A mirror-bright cap finishes the top of each propeller on a toy quadcopter and turns with it at up to 6,400 rpm. It sits on a flat disc of 8.6 mm diameter, over a slit, springy spigot that is 3.8 mm high and tapers from 4.28 mm at its foot to 4.2 mm at its tip; it must stay on in flight and in a bump, yet pull off with 5 to 15 N by hand. Keep it under 10 mm high, and light, since it rides at the top of a 2 mm shaft; the yearly need is 400,000.

Chrome on plastic gives the mirror without the weight of metal, and ABS is the moulding plastic that plates most readily. So I mould it in ABS and plate only the outside, with 10 µm; plating in the bore would change the fit.

The bore is 4.1 mm at its inner end and opens with nearly the spigot's own taper, so it squeezes the two halves by about 0.1 mm along their length. That grip is meant to give the 5 to 15 N, which needs a trial. A chamfer at the mouth starts it over the spigot.

Outside it is 8.2 mm wide, just inside the disc's edge, and curves up to a blunted tip at 8 mm. Above the spigot the hollow narrows as a cone, which avoids a thick lump that would sink and show in the chrome. It is round throughout, so it adds no imbalance.

The part in FreeCAD (millimetres):

```python
"""Spinner."""

import math
import FreeCAD as App
import Part
from FreeCAD import Vector

SPINNER_D = 8.2
SPINNER_HEIGHT = 8
SPIGOT_D = 4.2
SPIGOT_HEIGHT = 3.8
SPINNER_BORE, SPIGOT_DRAFT = SPIGOT_D - 0.1, 0.6

r, bore, floor = SPINNER_D / 2, SPINNER_BORE / 2, SPINNER_HEIGHT - 1.8
mouth = bore + SPIGOT_HEIGHT * math.tan(math.radians(SPIGOT_DRAFT))

inside = Part.makePolygon([
    Vector(0, 0, floor),
    Vector(0.7, 0, floor),
    Vector(bore, 0, SPIGOT_HEIGHT + 0.2),
    Vector(mouth, 0, 0.6),
    Vector(mouth + 0.3, 0, 0),
    Vector(r, 0, 0),
    Vector(r - 0.05, 0, 0.8),
    Vector(r - 0.4, 0, 1),
])
flank = Part.Arc(
    Vector(r - 0.4, 0, 1),
    Vector(2.7, 0, 4.5),
    Vector(0.8, 0, SPINNER_HEIGHT - 0.3),
).toShape()
tip = Part.makePolygon([
    Vector(0.8, 0, SPINNER_HEIGHT - 0.3),
    Vector(0.3, 0, SPINNER_HEIGHT),
    Vector(0, 0, SPINNER_HEIGHT),
    Vector(0, 0, floor),
])
profile = Part.Face(Part.Wire(inside.Edges + [flank] + tip.Edges))
spinner = profile.revolve(Vector(0, 0, 0), Vector(0, 0, 1), 360)

result = spinner
Part.show(result)
```
